The battery bay of an outdoor robot is shut by a flat rear gate that is opened often. Something has to keep rain and hose water out between gate and hull.

From the bay's middle:
- The gate and the hull's end are both 366 wide and 144 high, with 3 mm corner radii on the gate.
- The hull's end face is a frame, 15 wide at the sides and only 5 at top and bottom.
- Four gate screws at (±175.5, ±30) pass through steel spacer rings, 11 outside and 1.6 high. These set the gap.
- The battery box, 298 wide, from 60 below to 58.5 above the middle, comes right up to the gate and must not touch the seal.
- The seal stays on the gate when it is opened.
- 40 are needed a year.

The gap is fixed at 1.6 mm by steel rings, and painted, welded edges are not perfectly flat, so the seal must be soft. I use closed-cell EPDM foam 2.5 mm thick, which the rings let the gate squeeze by 36%. Its self-adhesive back holds it on the gate. It is laser-cut from sheet, as 40 a year do not pay for a die.

The outline is the gate's own. The window is 330 × 128 mm, which leaves strips 18 mm wide at the sides and 8 mm at top and bottom. Each strip overlaps the hull's frame inward by 3 mm, so a gate that sits slightly off still seals on the whole edge. The battery box passes with 4 mm to spare below and 16 mm at each side.

Four 11 mm holes fit round the spacer rings. They leave 5 mm of foam toward the bay, but only 2 mm of it is pressed on the hull's frame; the other 3 mm hangs over the opening. Those 2 mm have to stop the water that creeps in along a screw. The seal is nowhere narrower, so the first gate should be hosed at its screws before the rest are made.

The model, in FreeCAD:

```python
"""Gate gasket."""

import FreeCAD as App
import Part
from FreeCAD import Vector

FOAM = 2.5
HULL_X = 183
SIDE_T = 15
SKIN = 5
HULL_R = 67
RIM_X = HULL_X - SIDE_T / 2
DECK_Z = HULL_R + SKIN
GATE_SCREW_Z = 30
GATE_WINDOW = (330, 128)
GATE_RING_D = 11


def rounded_plate(length, width, r, height):
    plate = Part.makeBox(length, width, height, Vector(-length / 2, -width / 2, 0))
    corners = [e for e in plate.Edges if e.BoundBox.ZLength > height / 2]
    return plate.makeFillet(r, corners)


def level(points, z):
    return [Vector(x, y, z) for x, y in points]


def holes(shape, places, d, depth):
    return shape.cut([Part.makeCylinder(d / 2, depth, p - Vector(0, 0, depth)) for p in places])


GATE_SCREWS = [(s * RIM_X, z) for s in (1, -1) for z in (-GATE_SCREW_Z, GATE_SCREW_Z)]

gasket = rounded_plate(2 * HULL_X, 2 * DECK_Z, 3, FOAM)
gasket = gasket.cut(rounded_plate(*GATE_WINDOW, 3, FOAM))
gasket = holes(gasket, level(GATE_SCREWS, FOAM), GATE_RING_D, FOAM)

result = gasket
Part.show(result)
```
